Please design the outer grip of a mains splitter adapter, which a technician holds to pull the adapter straight out of a power strip.

Measure from the inlet's mouth, on the centreline at mid height. The inlet shroud (28.9 x 20 mm) ends at 20 mm. Behind it come a neck of 18.4 x 11.4 to 21.8 and a head of 22 x 14.4 to 23.8. An inner core 14.4 mm thick follows to 47.7, widening from about 23 to 54.6 mm, and a tongue of it fills the gap between the two outlet heads as far as 50.7. It has open pockets with bare live copper in them.

Two outlets sit 16.25 mm either side of centre: heads of 22.9 x 15.7 from 47.7 to 51.7, necks of 22.5 x 13.9 to 53, then noses that must stay bare.

Any of these hard parts may be pulled with 50 N. The limits are 65 mm wide and 22 mm high. Dry rooms, conductors up to 70 C, never to be opened. 100,000 a year.

The grip has to cover live copper and lock three hard parts together for good, so it is moulded over them in flexible PVC. The melt fills the core's pockets and closes round the necks. At each outlet the head bears on about 60 mm² of PVC lip, so 50 N gives under 1 MPa.

The grip runs only from 20 to 53 mm, which leaves shroud and noses bare. It is 25.4 x 17.6 mm at the neck and 58 x 19 at the shoulder. The skin is thinnest, about 1 mm, over the outer corners of the outlet heads.

The pull is lengthwise, so the ten ribs on each face run crosswise. They stand 0.5 mm proud at a 2.25 mm pitch and lengthen from 10.5 to 36 mm as the grip widens. The flanks are hollowed to a 21 mm radius for the fingers. The side walls have 2 degrees of draft from mid height, where the mould parts.

The part in FreeCAD (millimetres):

```python
"""Body."""

import math
import FreeCAD as App
import Part
from FreeCAD import Vector

DRAFT = 0.5
POLE_PITCH, EARTH_OFFSET = 14, 4
LINE, NEUTRAL, EARTH = (POLE_PITCH / 2, -EARTH_OFFSET / 2), (-POLE_PITCH / 2, -EARTH_OFFSET / 2), (0, EARTH_OFFSET / 2)
SHROUD_L = 20
RECESS_DEPTH = 17
PIN_W = 4
NOSE, NOSE_L, NOSE_PITCH = (22.9, 15.7), 18.5, 32.5
NOSES = (NOSE_PITCH / 2, -NOSE_PITCH / 2)
SHOULDER_X, SHOULDER_W, SHOULDER_H = 53, 58, 19
NECK_W, NECK_H = 25.4, 17.6
FLANK_X, FLANK_ANGLE, FLANK_R, CORNER_R = 28, 45, 21, 6
EDGE_R, SIDE_DRAFT = 5.3, 2
RISE_X, CREST_X, CREST_R = 32, 47, 15  # the faces sweep up from the neck to the flat shoulder
RISE = (SHOULDER_H - NECK_H) / 2
RISE_R = ((CREST_X - RISE_X) ** 2 + RISE**2) / (2 * RISE)
RIB_X, RIB_PITCH, RIB_R, RIB_SUNK = 24.8, 2.25, 0.6, 0.1
RIB_LENGTHS = (10.5, 12.5, 14.5, 17, 20, 23, 26, 29.5, 33, 36)
CARRIER_NECK, CARRIER_NECK_L = (18.4, 11.4, 1.5), 1.8  # width, height, radius
CARRIER_HEAD, CARRIER_HEAD_L = (22, 14.4, 3.5), 2
CARRIER_L = SHROUD_L - RECESS_DEPTH + CARRIER_NECK_L + CARRIER_HEAD_L  # from the shroud's floor
CARRIER_END = RECESS_DEPTH + CARRIER_L
HOUSING_NECK, HOUSING_NECK_L = (22.5, 13.9, 4.5, 2.5, 2.5), 1.3
HOUSING_HEAD = (*NOSE, 3.2)
FLANGE_T = 1.2
COVER_T = 2.8
FACE_X = SHOULDER_X + NOSE_L
HOUSING_L = FLANGE_T + HOUSING_NECK_L + NOSE_L  # from the cover's seat
HOUSING_X = FACE_X - HOUSING_L
COVER_X = HOUSING_X - COVER_T
BAR_T = 1
PREMOULD_INSET, PREMOULD_H, PREMOULD_R = 1.7, 14.4, 2.5
TONGUE_W, TONGUE_L = 14, 3  # between the housings' heads
POCKET_W, POCKET_DRAFT = 3, 1
TOP_POCKETS = [(27.2, NEUTRAL[0], 4.4, 0, 3.1), (40.1, 18.2, 5, FLANK_ANGLE, -2.5),
               *[(45, nose + y, 3.4, 0, 3.1) for nose in NOSES for y in (-6, 6)]]
BOTTOM_POCKETS = [(40.1, -17.5, 5, -FLANK_ANGLE, -1.5),
                  *[(47, nose, 7.6, 0, -1.5) for nose in NOSES]]  # the steel of these two holds the covers on their seats
THROUGH_POCKETS = [(34.8, 12.9, 4.4, FLANK_ANGLE), (34.8, -12.9, 4.4, -FLANK_ANGLE), (45.2, 0, 9, 90)]
BACKING_X, BACKING_L = 26.8, 3.8  # pockets of the steel that backs each pin's tail
STEADY_X, STEADY_L, STEADY_W = 34.4, 7, 2.4  # windows of the blades that pinch each bar's trunk against the melt

# Line, neutral and earth in the section. The line's pin and contacts are turned over, with their tangs down.
POLES = [(*LINE, -1), (*NEUTRAL, 1), (*EARTH, 1)]


def rounded(corners):
    """The edges of an outline from corners (x, y, radius)."""
    points = [Vector(x, y, 0) for x, y, r in corners]
    count = len(corners)
    bends = []
    for i, corner in enumerate(points):
        r = corners[i][2]
        back = (points[i - 1] - corner).normalize()
        ahead = (points[(i + 1) % count] - corner).normalize()
        half_angle = back.getAngle(ahead) / 2
        setback = r / math.tan(half_angle)
        middle = corner + (back + ahead).normalize() * (r / math.sin(half_angle) - r)
        bends.append((corner + back * setback, middle, corner + ahead * setback))
    edges = []
    for i, (start, middle, end) in enumerate(bends):
        if corners[i][2]:
            edges.append(Part.Arc(start, middle, end).toShape())
        edges.append(Part.makeLine(end, bends[(i + 1) % count][0]))
    return edges


def symmetric(half):
    """The corners on the +x side, from the bottom up, and their mirror image."""
    return half + [(-x, y, r) for x, y, r in reversed(half)]


def keyed(w, h, bevel, r, r_below):
    """The IEC 60320 outline, with two bevelled corners on the earth side."""
    return rounded(symmetric([(w / 2, -h / 2, r_below), (w / 2, h / 2 - bevel, r), (w / 2 - bevel, h / 2, r)]))


def rounded_rect(w, h, r, inset=0):
    w, h, r = w - 2 * inset, h - 2 * inset, r and r - inset
    return rounded(symmetric([(w / 2, -h / 2, r), (w / 2, h / 2, r)]))


def slot(length, width, inset=0):
    """A slot along x, with its overall length."""
    x, r = (length - width) / 2, width / 2 - inset
    return [
        Part.makeLine(Vector(-x, -r, 0), Vector(x, -r, 0)),
        Part.Arc(Vector(x, -r, 0), Vector(x + r, 0, 0), Vector(x, r, 0)).toShape(),
        Part.makeLine(Vector(x, r, 0), Vector(-x, r, 0)),
        Part.Arc(Vector(-x, r, 0), Vector(-x - r, 0, 0), Vector(-x, -r, 0)).toShape(),
    ]


def straight(outline, length):
    """A prism on an outline, along z."""
    return Part.Face(Part.Wire(outline)).extrude(Vector(0, 0, length))


def drafted(outline, length, taper):
    """A solid along z that narrows by the taper. The outline is a function of its inset."""
    base = outline(0)
    end = [edge.translated(Vector(0, 0, length)) for edge in outline(abs(length) * math.tan(math.radians(taper)))]
    faces = [Part.Face(Part.Wire(base)), Part.Face(Part.Wire(end))]
    for a, b in zip(base, end):
        a0, a1 = a.firstVertex().Point, a.lastVertex().Point
        b0, b1 = b.firstVertex().Point, b.lastVertex().Point
        if isinstance(a.Curve, Part.Circle):
            angle = math.degrees(a.LastParameter - a.FirstParameter)
            faces.append(Part.makeLine(a0, b0).revolve(a.Curve.Center, a.Curve.Axis, angle))
        else:
            faces.append(Part.Face(Part.makePolygon([a0, a1, b1, b0, a0])))
    shell = Part.makeShell(faces)
    shell.sewShape()
    return Part.makeSolid(shell)


def section(x, solid):
    """A solid drawn along z, placed along the grip at x."""
    solid.Placement = App.Placement(Vector(x, 0, 0), App.Rotation(Vector(1, 1, 1), 120))
    return solid


def between(x0, x1):
    """A slab wider and higher than the grip, from x0 to x1."""
    return Part.makeBox(x1 - x0, 2 * SHOULDER_W, 2 * SHOULDER_H, Vector(x0, -SHOULDER_W, -SHOULDER_H))


def with_mirror(half):
    """The upper half and its mirror image below."""
    return half.fuse(half.mirror(Vector(0, 0, 0), Vector(0, 0, 1))).removeSplitter()


def carrier():
    """Neck and head of the carrier, behind its shroud."""
    neck = section(SHROUD_L, straight(rounded_rect(*CARRIER_NECK), CARRIER_NECK_L))
    head = drafted(lambda inset: rounded_rect(*CARRIER_HEAD, inset), CARRIER_HEAD_L, DRAFT)
    return neck.fuse(section(SHROUD_L + CARRIER_NECK_L, head))


def housing():
    """Neck and head of a closed housing, behind its nose."""
    neck = section(HOUSING_X + FLANGE_T, straight(keyed(*HOUSING_NECK), HOUSING_NECK_L))
    head = drafted(lambda inset: rounded_rect(*HOUSING_HEAD, inset), -FLANGE_T - COVER_T, DRAFT)
    return neck.fuse(section(HOUSING_X + FLANGE_T, head))


def plan(inset):
    """The Y of the grip seen from above, drawn on past both its ends."""
    neck, shoulder = NECK_W / 2, SHOULDER_W / 2
    corner_x = FLANK_X + (shoulder - neck) / math.tan(math.radians(FLANK_ANGLE))
    shift = inset * math.tan(math.radians(FLANK_ANGLE / 2))
    half = [(RECESS_DEPTH - 5, neck - inset, 0), (FLANK_X + shift, neck - inset, FLANK_R + inset),
            (corner_x + shift, shoulder - inset, CORNER_R - inset), (FACE_X, shoulder - inset, 0)]
    return rounded([(x, -y, r) for x, y, r in half] + half[::-1])


def is_flank_edge(edge):
    """Whether an edge lies between the side walls and the upper face."""
    return min(v.Z for v in edge.Vertexes) > 1 and edge.BoundBox.XLength > 0.1


def premould_outside():
    tongue = drafted(lambda inset: rounded_rect(2 * TONGUE_L, TONGUE_W, 0, inset), PREMOULD_H / 2, POCKET_DRAFT)
    tongue.translate(Vector(COVER_X, 0, 0))
    half = drafted(lambda inset: plan(PREMOULD_INSET + inset), PREMOULD_H / 2, SIDE_DRAFT)
    half = half.common(between(RECESS_DEPTH, SHOULDER_X))
    half = half.makeFillet(PREMOULD_R, [edge for edge in half.Edges if is_flank_edge(edge)])
    half = half.common(between(CARRIER_END, COVER_X)).fuse(tongue)
    return with_mirror(half)


def pocket_core(position, length, width, angle, way, draft):
    """A slot of steel that widens on its way out of the premould."""
    core = drafted(lambda inset: slot(length, width, inset), way * PREMOULD_H, -draft)
    core.Placement = App.Placement(Vector(*position), App.Rotation(Vector(0, 0, 1), angle))
    return core


def pocket_cores(way):
    """The steel that forms the premould's pockets from above (way 1) or from below (way -1)."""
    cores = []
    for x, y, length, angle, floor in (TOP_POCKETS if way > 0 else BOTTOM_POCKETS) + [(*pocket, 0) for pocket in THROUGH_POCKETS]:
        cores.append(pocket_core((x, y, floor), length, POCKET_W, angle, way, POCKET_DRAFT))
    for y, z, up in POLES:
        trunk_z = z + up * (PIN_W + BAR_T) / 2
        cores.append(pocket_core((STEADY_X, y, trunk_z + way * BAR_T / 2), STEADY_L, STEADY_W, 0, way, DRAFT))
        if way == -up:
            cores.append(pocket_core((BACKING_X, y, z - up * PIN_W / 2), BACKING_L, POCKET_W, 0, way, POCKET_DRAFT))
    return [core.common(between(SHROUD_L, COVER_X)) for core in cores]


def premould_cored():
    block = premould_outside()
    for way in (1, -1):
        for core in pocket_cores(way):
            block = block.cut(core)
    return block.removeSplitter()


def face_height(x):
    """Height of the grip's face over mid height, on the arc that sweeps up to the shoulder."""
    return NECK_H / 2 + RISE_R - math.sqrt(RISE_R**2 - max(x - RISE_X, 0) ** 2)


def rib(x, length):
    """A round bar with ball ends, across the grip's face."""
    end, bend = length / 2 - RIB_R, RIB_R * math.sqrt(0.5)
    z = face_height(x) - RIB_SUNK
    tip0, tip1 = Vector(x, -length / 2, z), Vector(x, length / 2, z)
    side0, side1 = Vector(x + RIB_R, -end, z), Vector(x + RIB_R, end, z)
    profile = Part.Wire([
        Part.Arc(tip0, Vector(x + bend, -end - bend, z), side0).toShape(),
        Part.makeLine(side0, side1),
        Part.Arc(side1, Vector(x + bend, end + bend, z), tip1).toShape(),
        Part.makeLine(tip1, tip0),
    ])
    return Part.Face(profile).revolve(Vector(x, 0, z), Vector(0, 1, 0), 360)


def grip():
    # the crest's round touches the rising arc at blend_x and the flat shoulder at flat_x
    run = math.sqrt((RISE_R + CREST_R) ** 2 - (RISE_R + CREST_R - RISE) ** 2)
    blend_x, flat_x = RISE_X + run * RISE_R / (RISE_R + CREST_R), RISE_X + run
    middle_x = (RISE_X + blend_x) / 2
    half_turn = math.asin(run / (RISE_R + CREST_R)) / 2
    y = -SHOULDER_W
    neck = Vector(RISE_X, y, NECK_H / 2)
    blend = Vector(blend_x, y, face_height(blend_x))
    crest = Vector(flat_x - CREST_R * math.sin(half_turn), y, SHOULDER_H / 2 - CREST_R * (1 - math.cos(half_turn)))
    flat = Vector(flat_x, y, SHOULDER_H / 2)
    outline = Part.makePolygon([
        flat,
        Vector(FACE_X, y, SHOULDER_H / 2),
        Vector(FACE_X, y, 0),
        Vector(0, y, 0),
        Vector(0, y, NECK_H / 2),
        neck,
    ])
    side = Part.Face(Part.Wire([
        Part.Arc(neck, Vector(middle_x, y, face_height(middle_x)), blend).toShape(),
        Part.Arc(blend, crest, flat).toShape(),
        *outline.Edges,
    ])).extrude(Vector(0, 2 * SHOULDER_W, 0))
    half = drafted(plan, SHOULDER_H, SIDE_DRAFT).common(side)
    half = half.makeFillet(EDGE_R, [edge for edge in half.Edges if is_flank_edge(edge)])
    half = half.common(between(SHROUD_L, SHOULDER_X))
    for i, length in enumerate(RIB_LENGTHS):
        half = half.fuse(rib(RIB_X + i * RIB_PITCH, length))
    return with_mirror(half)  # the underside has the same ribs


body = grip().cut(premould_cored()).cut(carrier())
for y in NOSES:
    body = body.cut(housing().translated(Vector(0, y, 0)))

result = body.removeSplitter()
Part.show(result)
```
